A robot's battery switch and charge socket sit on a plate behind a round opening in its skin. Users reach in with a hand, and must not get past the plate into cables and wheels.
- Skin: 2 mm aluminium, inside radius 368 mm about the robot's upright axis, with a 100 mm hole.
- Plate: flat, 318 mm from that axis, 110 mm wide, reaching 54 mm below the hole's centre.
- On the plate: a knob 44 mm across, 17 mm to one side of the centre, and a socket 24 mm across, 28 mm to the other.
- The skin is taken off outward for service; this part goes with it and must not catch on the plate.
- Load: a knock from a hand. Indoor use.
- Ten are needed a year.

What is asked for is a light tube with a curved foot, ten times a year. Printing in PA12 gives the curve for nothing; in metal the foot would have to be shaped and welded.

The bore is 100 mm, the same as the hole, so there is no ledge. The outermost edge of knob or socket then still has 10 mm to the wall. The wall is 2 mm, which makes the tube 104 mm outside, and the 110 mm plate covers its end.

The tube stops 319 mm from the robot's axis. That 1 mm gap lets the skin come away freely and is too small for a finger.

A flange 116 mm across and 2 mm thick follows the skin's 368 mm radius, falling back 4.6 mm from its middle to its sides. It gives an 8 mm wide ring for bonding, with no screws to show outside.

CAD program (FreeCAD, mm):

```python
"""Port well. Bonded behind the port; with the switch bracket it shuts a hand out of the works."""

import FreeCAD as App
import Part
from FreeCAD import Vector

BODY_R = 370
SKIN = 2
INNER_R = BODY_R - SKIN
SKIRT_TOP = 405
PORT_Z = 325
PORT_D = 100
WELL_WALL, WELL_FLANGE, WELL_GAP = 2, 8, 1  # tube from the port to the switch bracket
BRACKET_R = 318


def radial_cylinder(r):
    """Along the port's axis, outward from just clear of the switch bracket."""
    return Part.makeCylinder(r, BODY_R - BRACKET_R, Vector(BRACKET_R + WELL_GAP, 0, PORT_Z), Vector(1, 0, 0))


def body_cylinder(r):
    """About Z, with its seam on the side away from the port."""
    return Part.makeCylinder(r, SKIRT_TOP).rotated(Vector(0, 0, 0), Vector(0, 0, 1), 180)


well = radial_cylinder(PORT_D / 2 + WELL_FLANGE)
well = well.cut(body_cylinder(INNER_R - WELL_WALL))
well = well.fuse(radial_cylinder(PORT_D / 2 + WELL_WALL)).removeSplitter()
well = well.cut(radial_cylinder(PORT_D / 2))
well = well.common(body_cylinder(INNER_R))

result = well.removeSplitter()
Part.show(result)
```
